This is the dark panel in the top of a robotic mower's painted shell, around the front and sides of a hatch. Sizes in mm: x from the middle, y rearward from the drive axle, z from the ground.

- Shell opening, half outline (x, y): 64, −346; 120, −290; 120, −215; 114.5, −135; 107.3, −79. Front corners have radii of 14 and 22.
- Hatch opening: x ±64.5, from y −234.5 rearward.
- Visible face on the centre line: z 183, 204.5, 219, 231.5, 236.6 at y −345, −285, −234, −167, −100. It falls by 0.0004x².
- Outside x of about 70 it sinks into a valley, 0, 1.5, 7, 13 and 14.5 deep at those y.
- Six shell bosses for 2.9 screws point down, ending at (±125.9, −164.7, 204), (±128.5, −255, 191), (±42, −354.5, 166).
- Sun, rain; 20 g when the mower is dropped.
- No visible fixings.

Sun and colour point to ASA, moulded in its final colour so that it needs no paint. The panel is a sheet 3.2 mm thick that follows the given face. The hatch opening runs out at the rear, so the plan is a U.

The bosses lie outside the opening and well below the face. Six hangers therefore go down flush with the panel's edge, and each ends in a foot 3.2 mm thick and 11.8 mm wide that reaches outward under its boss. Screws enter from below through 3.3 mm holes, so none show. With its feet wider than the opening, the panel has to be fitted from inside the shell.

The edge is drafted, which leaves a seam of 0.3 to 0.9 mm, widest where the face is highest.

The drop decides little: a panel of some 150 g at 20 g loads the six feet with about 5 N each.

The model, in build123d:

```python
"""Top insert. Six hangers, flush with its edge, carry feet that reach under bosses of the shell."""

from functools import cache
from math import atan2, cos, radians, sin, sqrt, tan
from build123d import *

SIDES = (1, -1)
CUT, KEEP = Mode.SUBTRACT, Mode.INTERSECT
SKIN = 3.2
FLOOR_CROWN = 0.0004
RECESS = [(-440, 144.5, 76, 114, 0, 122, -6), (-385, 167.5, 76, 114, 0, 122, -6), (-345, 183, 76, 114, 0, 122, -6), (-315, 194.3, 76, 114, 0, 122, -6), (-285, 204.5, 75, 112, 1.5, 122, -5),
          (-260, 212, 74, 107, 4.5, 122, 1), (-234, 219, 72, 103, 7, 122, 10), (-202, 226, 70, 99, 10.5, 121, 27), (-167, 231.5, 69, 97, 13, 119, 46), (-133, 235, 68, 95, 14, 116, 62),
          (-100, 236.6, 68, 94, 14.5, 112.5, 73), (-70, 237, 68, 93, 14.5, 109, 79), (-40, 235.5, 68, 93, 14.5, 108, 80), (20, 230, 68, 93, 14.5, 108, 80)]
INSERT = [(64, -346, 14), (120, -290, 22), (120, -215, 300), (114.5, -135, 300), (107.3, -79, 2)]
HATCH_W = 64.5
HATCH_FRONT = -234.5
SMALL = (2.9, 2.3, 3.3, 6)
INSERT_EARS = [(117.4, -165, 2, 204), (120, -255, 0, 191), (42, -346, -90, 166)]  # x, y, outward angle, seat
EAR_REACH = 8.5


def rod(d, z0, z1, x=0, y=0, draft=0.0):
    """A round post from z0, where it is d across, to z1; it narrows by the draft."""
    far = d / 2 - abs(z1 - z0) * tan(radians(draft))
    seat = Plane((x, y, z0), (1, 0, 0), (0, 0, 1 if z1 > z0 else -1))
    return Solid.make_cone(d / 2, far, abs(z1 - z0), seat) if draft else Solid.make_cylinder(d / 2, abs(z1 - z0), seat)


def rect(x0, x1, y0, y1, r=0):
    (x0, x1), (y0, y1) = sorted((x0, x1)), sorted((y0, y1))
    return [(x0, y0, r), (x1, y0, r), (x1, y1, r), (x0, y1, r)]


def both(half):
    """The corners of a left half, from the nose to the tail, and their mirror images."""
    return [*half, *((-x, *rest) for x, *rest in reversed(half) if x)]


def outline(corners, grow=0.0, z=0.0):
    """A closed wire round (x, y, radius) corners, counter-clockwise, grown outward."""
    points, arcs = [Vector(c[0], c[1], z) for c in corners], []
    for k, here in enumerate(points):
        a, b = (here - points[k - 1]).normalized(), (points[(k + 1) % len(points)] - here).normalized()
        turn = atan2(a.cross(b).Z, a.dot(b))
        out = Vector(a.Y + b.Y, -a.X - b.X).normalized()
        tip = here + out * (grow / cos(turn / 2))
        r = corners[k][2] if len(corners[k]) > 2 else 0
        r = r and max(r + (grow if turn > 0 else -grow), 0.3)
        leg = r * tan(abs(turn) / 2)
        arcs.append((tip - a * leg, tip + (b - a).normalized() * (r / cos(turn / 2) - r), tip + b * leg))
    edges = []
    for k, (start, middle, end) in enumerate(arcs):
        if (end - start).length > 1e-6:
            edges.append(Edge.make_three_point_arc(start, middle, end))
        edges.append(Edge.make_line(end, arcs[(k + 1) % len(arcs)][0]))
    return Wire(edges)


def block(corners, z0, z1, draft=0.0, grow=0.0):
    """A prism on the corners from z0 to z1; it narrows by the draft."""
    if not draft:
        return Solid.extrude(Face(outline(corners, grow, z0)), (0, 0, z1 - z0))
    return Solid.make_loft([outline(corners, grow, z0), outline(corners, grow - abs(z1 - z0) * tan(radians(draft)), z1)], ruled=True)


def bar(x0, x1, y0, y1, z0, z1, draft=0.6, r=0):
    return block(rect(x0, x1, y0, y1, r), z0, z1, draft)


def polar(r, angle):
    return r * cos(radians(angle)), r * sin(radians(angle))


def pair(shape):
    return [shape, shape.mirror(Plane.YZ)]


def mirrored(points):
    return [(s * x, *rest) for x, *rest in points for s in SIDES]


def along(table, t):
    """The columns of a table at t, on smooth curves through its rows."""
    k = max([0] + [i for i in range(len(table) - 1) if table[i][0] <= t])
    rate = lambda i: [(b - a) / (table[i + 1][0] - table[i][0]) for a, b in zip(table[i], table[i + 1])]
    slope = lambda i: [2 * p * q / (p + q) if p * q > 0 else 0 for p, q in zip(rate(max(i - 1, 0)), rate(min(i, len(table) - 2)))]
    h = table[k + 1][0] - table[k][0]
    u = (t - table[k][0]) / h
    return [(1 + 2 * u) * (1 - u) ** 2 * a + u * (1 - u) ** 2 * h * p + u * u * (3 - 2 * u) * b + u * u * (u - 1) * h * q for a, b, p, q in zip(table[k], table[k + 1], slope(k), slope(k + 1))][1:]


def spline(points, steps=None):
    return Edge.make_spline([Vector(p) for p in points], parameters=steps or list(range(len(points))))


def lines(*points):
    return [Edge.make_line(a, b) for a, b in zip(points, points[1:])]


def clearance(x, y, z0, z1, screw):
    return rod(screw[2], z0, z1, x, y)


def floor_z(x, y):
    top, edge, start, depth, foot, slope = along(RECESS, y)
    x = abs(x)
    u = min(max((min(x, foot) - edge) / (start - edge), 0), 1)
    return top - FLOOR_CROWN * min(x, foot) ** 2 - depth * u * u * (3 - 2 * u) + max(x - foot, 0) * tan(radians(slope))


def sunk(height, x, y, wall):
    """The point of a surface at x, y, moved a wall's thickness down within its cross-section."""
    sx, sy = (height(x + 0.1, y) - height(x - 0.1, y)) / 0.2, (height(x, y + 0.1) - height(x, y - 0.1)) / 0.2
    step = wall * sqrt(1 + sx * sx + sy * sy) / (1 + sx * sx)
    return Vector(x + sx * step, y, height(x, y) - step)


@cache
def over_floor(wall=0.0):
    """All that lies over the plateau, the valleys and their twisted outer walls."""
    sections = []
    for y in range(-430, 11, 20):
        _, edge, start, _, foot, slope = along(RECESS, y)
        xs = [0, edge * 0.4, edge * 0.7, edge * 0.9, *(edge + (start - edge) * k / 6 for k in range(7)), (start + foot) / 2]
        half = [sunk(floor_z, x, y, wall) for x in xs]
        near, up = sunk(floor_z, foot - 1, y, wall), sunk(floor_z, foot + 1, y, wall)
        flat, steep = Vector(1, 0, -2 * FLOOR_CROWN * foot).normalized(), Vector(cos(radians(slope)), 0, sin(radians(slope)))
        bend = flat.cross(steep).Y
        half.append(near + flat * ((up - near).cross(steep).Y / bend if abs(bend) > 0.1 else 1))
        rim = half[-1] + steep * 66
        flip = lambda p: Vector(-p.X, p.Y, p.Z)
        floor = [flip(p) for p in half[:0:-1]] + half
        pace = [0, 25, 44, 57, 63, 68, 73, 78, 83, 88, 93, 102, 111]
        sections.append(Wire([spline(floor, [-p for p in pace[:0:-1]] + pace), *lines(floor[-1], rim, (rim.X, y, 320), (-rim.X, y, 320), flip(rim), floor[0])]))
    return Solid.make_loft(sections)


def ear_screws():
    return mirrored([(x + polar(EAR_REACH, way)[0], y + polar(EAR_REACH, way)[1], z) for x, y, way, z in INSERT_EARS])


def insert_ears(shape):
    return [side for x, y, way, z in INSERT_EARS for side in pair(Pos(x, y, z) * Rot(0, 0, way) * shape)]


with BuildPart() as insert:
    add([over_floor(SKIN), *insert_ears(bar(-3, 5, -6.2, 6.2, -1, 30, -1))])
    add(block(both(INSERT), 160, 250, 0.6, -0.1), mode=KEEP)
    add(insert_ears(block([(-2.9, -5.9), (EAR_REACH + 5, -5.9, 4), (EAR_REACH + 5, 5.9, 4), (-2.9, 5.9)], -SKIN, 0)))
    add(over_floor(), mode=CUT)
    add(bar(-HATCH_W, HATCH_W, HATCH_FRONT, 0, 205, 260, 0, 3.5), mode=CUT)
    add([clearance(x, y, z - 5, z + 1, SMALL) for x, y, z in ear_screws()], mode=CUT)

result = insert.part
```
